A cold cathode gauge starts slowly at low pressure unless something releases the first electrons, and this earthed part does so at the rim of a disc that carries 2.9 kV. Measured from the underside of the feedthrough ring, which offers a flat face from Ø14.4 to Ø18.3 about the axis, the disc is Ø11 and lies between 3.24 and 4 mm below; the part must leave a gap of 0.25 ±0.1 mm to its rim and stay inside a Ø19 bore. It works in high vacuum, carries no load, and 3,000 are made a year.

What counts is a small, steady gap and a sharp edge. At 0.25 mm, 2.9 kV gives 11.6 kV/mm.

I laser cut a strip of 304, 3 mm wide and 0.3 thick, and bend it once into an L. Its edges aren't rounded or tumbled, since sharp edges raise the field.

The foot starts at radius 9 and lies on the ring's flat face, with about 1.8 mm of contact for spot welds. Its corners still clear the Ø19 bore. The leg drops 4 mm, level with the disc's far face, so it covers the rim's full thickness. Its inner face stands at radius 5.75, which is the disc's 5.5 plus the gap. The inner bend radius is one thickness. A fixture sets the gap during welding, so the bend needn't hold ±0.1 mm by itself.

The part in OpenSCAD (millimetres):

```openscad
// Radial striker. z = 0 is the underside of the feedthrough ring, and x = 0 is the foot's heel;
// the anode's axis, which is also the disc's, stands at x = STRIKER_HEEL.
// LEDGE_Z, DISC_Z and RING_Z are heights above the gauge's flange face; only their differences shape the part.

$fn = 96;

LEDGE_Z = 68;
SPIGOT_H = 2;
DISC_D = 11;
DISC_Z = 62;
STRIKER_GAP = 0.25;
STRIKER_W = 3;
STRIKER_T = 0.3;
STRIKER_R = 0.3;
STRIKER_HEEL = 9;
RING_Z = LEDGE_Z - SPIGOT_H;

// A foot on the feedthrough ring, and a leg whose inner face stands leg_r from the anode's axis.
leg_r = DISC_D / 2 + STRIKER_GAP;
bend = STRIKER_R + STRIKER_T;
foot = STRIKER_HEEL - leg_r - bend;
leg = RING_Z - DISC_Z - bend;

function arc(centre, r, from, to) =
    let (steps = $fn / 4)
    [for (i = [0:steps])
        let (a = from + (to - from) * i / steps)
        centre + r * [cos(a), sin(a)]];

// A strip of thickness t, bent down through 90 degrees with inner radius r.
module strip(foot, leg, width, t, r) {
    centre = [foot, -r - t];
    tip = -r - t - leg;

    rotate([90, 0, 0])
        linear_extrude(height = width, center = true)
            polygon(concat(
                [[0, 0]],
                arc(centre, r + t, 90, 0),
                [[foot + r + t, tip], [foot + r, tip]],
                arc(centre, r, 0, 90),
                [[0, -t]]
            ));
}

strip(foot, leg, STRIKER_W, STRIKER_T, STRIKER_R);
```
